In a two-stage planetary drive for a gripper, the first stage's carrier has to turn the second stage's three planets, and this pinion is the link. The planets have 18 teeth, module 0.3, 20°, are 2.2 mm wide, and circle at a radius of 4.16 mm inside a ring of 45 teeth. The carrier above is a disc 1.7 mm thick with a 2.0 mm bore; from its underside to the carrier below there is 2.4 mm. The pinion passes on up to 19 mNm, floats with its carrier so that the planets share the load, and is lowered between them from above. It runs in grease; the need is 500 a year.

A ring of 45 and planets of 18 leave 9 teeth for the sun. So few teeth would be badly undercut, so the profile is shifted outwards by 0.4 of a module. That thickens the roots and brings the tip diameter to 3.54 mm.

Each of three meshes carries 19 / 1.35 / 3 = 4.7 N. These few teeth meet the planets far more often than the planets' own teeth do, so the pinion is of 16MnCr5 with case-hardened teeth.

Teeth and seat are one turned piece. The toothed part is 2.3 mm long: it covers the planets' width and leaves 0.1 to the lower carrier. Above it a seat of 2.02 mm is pressed through the full 1.7 mm of the disc, and the teeth's upper face is the stop. A 0.3 mm chamfer on the lower tips helps the pinion find its place between the planets.

The model, in CadQuery:

```python
"""Sun pinion."""

from math import acos, cos, pi, radians, sin, tan
import cadquery as cq

LEAD_IN = 0.3
BACKLASH = 0.03


class Gear:
    def __init__(self, module, teeth, pressure_angle, shift=0, backlash=BACKLASH):
        self.module = module
        self.teeth = teeth
        self.pressure_angle = pressure_angle
        self.shift = shift
        self.backlash = backlash

    @property
    def pitch_r(self):
        return self.module * self.teeth / 2

    @property
    def tip_r(self):
        return self.pitch_r + self.module * (1 + self.shift)

    @property
    def root_r(self):
        return self.tip_r - 2.25 * self.module


MODULE = 0.3
PRESSURE_ANGLE = 20
SUN = Gear(MODULE, 9, PRESSURE_ANGLE, 0.4, 0)
PRESS = 0.02
CARRIER_T = 1.7
CARRIER_BORE = 2
PLANET_W = 2.2
END_PLAY = 0.1
TOOTH_LEAD_IN = 0.3
SUN_W = PLANET_W + END_PLAY


def flanks(gear, root_r, tip_r, backlash):
    """Points on each involute flank in turn, anticlockwise; the first tooth lies on +x."""
    alpha = radians(gear.pressure_angle)
    base_r = gear.pitch_r * cos(alpha)
    thickness = gear.module * (pi / 2 + 2 * gear.shift * tan(alpha)) - backlash
    radii = [root_r + (tip_r - root_r) * k / 4 for k in range(5)]

    def point(tooth, side, r):
        roll = acos(min(base_r / r, 1))
        half = thickness / (2 * gear.pitch_r) + tan(alpha) - alpha - tan(roll) + roll
        angle = 2 * pi * tooth / gear.teeth + side * half
        return r * cos(angle), r * sin(angle)

    return [[point(tooth, side, r) for r in radii[::-side]] for tooth in range(gear.teeth) for side in (-1, 1)]


def toothed_outline(sides):
    outline = cq.Workplane("XY")
    for side, following in zip(sides, sides[1:] + sides[:1]):
        start, end = cq.Vector(*side[-1]), cq.Vector(*following[0])
        middle = (start + end).normalized() * start.Length
        outline = outline.spline(side).threePointArc(middle.toTuple()[:2], following[0])
    return outline.close()


def gear_outline(gear):
    return toothed_outline(flanks(gear, gear.root_r, gear.tip_r, gear.backlash))


def tooth_lead_in(gear, z, size):
    """What a chamfer takes off the ends of the teeth at z; size is negative at a gear's upper end."""
    r, reach = gear.tip_r, abs(size)
    return (
        cq.Workplane("XZ")
        .polyline([(r - reach, z), (r + reach, z), (r + reach, z + 2 * size)])
        .close()
        .revolve(360, (0, 0, 0), (0, 1, 0))
    )


teeth = gear_outline(SUN).extrude(SUN_W).cut(tooth_lead_in(SUN, 0, TOOTH_LEAD_IN))
journal = (
    cq.Workplane("XY", origin=(0, 0, SUN_W))
    .circle((CARRIER_BORE + PRESS) / 2)
    .extrude(CARRIER_T)
    .faces(">Z")
    .edges()
    .chamfer(LEAD_IN)
)

result = teeth.union(journal)
```
